Could you take the left end cap of the electrics box on our walking robot? Just one is needed; the other end is drawn separately.

Datum is 0.5 mm clear of the end of the hood, at floor level in mid-width; y points out of the box. The hood is 2 mm sheet, 264 mm wide, upright to 161 mm, then sloping in to a flat top 90 mm wide at 231 mm. It must be carried along its edge and held by M5 screws at y = -12, 11.5 mm in from that edge, at heights of 45 and 125 mm on both sides.

The steel floor reaches out to y = 50 behind the middle and curves back to y = 0 at the front corner. M5 screws come up through it at x = ±70, y = 16. Stay within y = 60.

The cap keeps dust off the electrics and takes knocks, but no load. The hood comes off for every service.

The shape has to blend a hood of five flats into a curved floor, for a single piece. Folding sheet to that would take many fitted joints, and a mould would never pay. I print it in PA12 powder, which needs no tooling and no supports inside the hollow, and paint it.

The end wall, the bevel and the cap's own floor are 4 mm thick; roof and sides are 12 mm, so that they run straight on into the lip. The hood's top and shoulders run on outward to an upright end wall, which follows the floor's curve at the front; the rear corner is bevelled.

A 24 mm lip reaches under the hood, set 0.6 mm inside the sheet so that it slides on easily. The screws enter at the middle of that lip. Printed threads would wear with repeated service, so the cap takes M5 metal inserts, 7 mm long: four in the lip and two in bosses 12 mm high over the floor screws. The lip is 9.4 mm thick and holds its inserts without pads; they are pressed in flush with its outside. Pads standing 0.6 mm proud would measure 260 mm across, just the hood's inside width, so paint or a slightly large print would make the hood bind. With the lip flush, the hood keeps its 0.6 mm of play on each side until the screws draw the sheet in.

CAD program (CadQuery, mm):

```python
"""Box end. The hood's top and shoulders run on to the left, to an upright wall that sweeps back to the front; the aft corner is bevelled. The hood is screwed to its lip."""

import cadquery as cq
from math import atan2, cos, degrees, dist, radians, sin, sqrt

BOX_W = 264
BOX_H = 231
BOX_SHOULDER = 161
BOX_TOP = 90
BOX_BOW = 50
BOX_BEVEL = 120  # the height of an end's bevelled aft corner
HOOD_T = 2
SHELL = 4
LIP_L = 24
HOOD_SCREW_Z = (45, 125)
SHELL_SCREWS = [(-70, 16), (70, 16)]


def toward(point, angle, length, left=0):
    """The point so far along a heading, and so far to the left of it."""
    a = radians(angle)
    return (point[0] + length * cos(a) - left * sin(a), point[1] + length * sin(a) + left * cos(a))


def heading(a, b):
    return degrees(atan2(b[1] - a[1], b[0] - a[0]))


def crossing(a, angle_a, b, angle_b):
    """Where two lines meet, each given by a point and a heading."""
    return toward(a, angle_a, dist(a, b) * sin(radians(angle_b - heading(a, b))) / sin(radians(angle_b - angle_a)))


def hood_line():
    """The middle of the hood's sheet, across the box."""
    x, top, z = (BOX_W - HOOD_T) / 2, BOX_TOP / 2, BOX_H - HOOD_T / 2
    return [(x, 0), (x, BOX_SHOULDER), (top, z), (-top, z), (-x, BOX_SHOULDER), (-x, 0)]


def shell_section(inset):
    """Half of the box's cross section, so far inside its skin."""
    slope = heading(*hood_line()[1:3])
    roof = toward(hood_line()[1], slope, 0, inset - HOOD_T / 2)
    return [(BOX_W / 2 - inset, 0), crossing(roof, slope, (BOX_W / 2 - inset, 0), 90), crossing(roof, slope, (0, BOX_H - inset), 0)]


LIP_T = 10
INSERT_D = 6
BOW_R = ((BOX_W / 2) ** 2 + BOX_BOW ** 2) / (2 * BOX_BOW)


def box_plan(inset=0):
    """The end from above, set in so far: straight on the left, bowed on the right."""
    x, aft = BOX_W / 2, BOX_BOW - inset
    side = BOX_BOW - BOW_R + sqrt((BOW_R - inset) ** 2 - x ** 2)
    return (
        cq.Workplane("XY", origin=(0, 0, inset))
        .moveTo(-x, -BOX_BOW)
        .lineTo(-x, aft)
        .lineTo(0, aft)
        .tangentArcPoint((x, side), relative=False)
        .lineTo(x, -BOX_BOW)
        .close()
    )


def whole(inset):
    half = shell_section(inset)
    return cq.Workplane("XZ").polyline(half + [(-x, z) for x, z in half[::-1]]).close()


ridge = cq.Vector(-BOX_TOP / 2, BOX_BOW - SHELL, BOX_H)
eave = cq.Vector(-BOX_W / 2, SHELL, BOX_SHOULDER)
corner = cq.Vector(-BOX_W / 2, BOX_BOW, BOX_BEVEL)
bevel = cq.Plane(origin=ridge, normal=(corner - ridge).cross(eave - ridge))


def body(rim, wall):
    """The bevelled end as a solid block, with its section and its walls set in so far."""
    beyond = cq.Workplane(bevel).workplane(offset=-wall).rect(4 * BOX_W, 4 * BOX_W).extrude(2 * BOX_W)
    return whole(rim).extrude(-2 * BOX_BOW).intersect(box_plan(wall).extrude(BOX_H)).cut(beyond)


end = body(0, 0).cut(body(LIP_T + HOOD_T, SHELL))

# the lip
end = end.union(whole(HOOD_T + 0.6).extrude(LIP_L)).cut(whole(LIP_T + HOOD_T).extrude(LIP_L))

# the insert sits flush with the lip, so that the hood slides over it
end = end.cut(
    cq.Workplane("YZ")
    .pushPoints([(-LIP_L / 2, z) for z in HOOD_SCREW_Z])
    .circle(INSERT_D / 2)
    .extrude(BOX_W / 2, both=True)
)

end = end.union(cq.Workplane("XY").pushPoints(SHELL_SCREWS).circle(8).extrude(LIP_T + 2))
end = end.cut(cq.Workplane("XY").pushPoints(SHELL_SCREWS).circle(INSERT_D / 2).extrude(LIP_T))

result = end
```
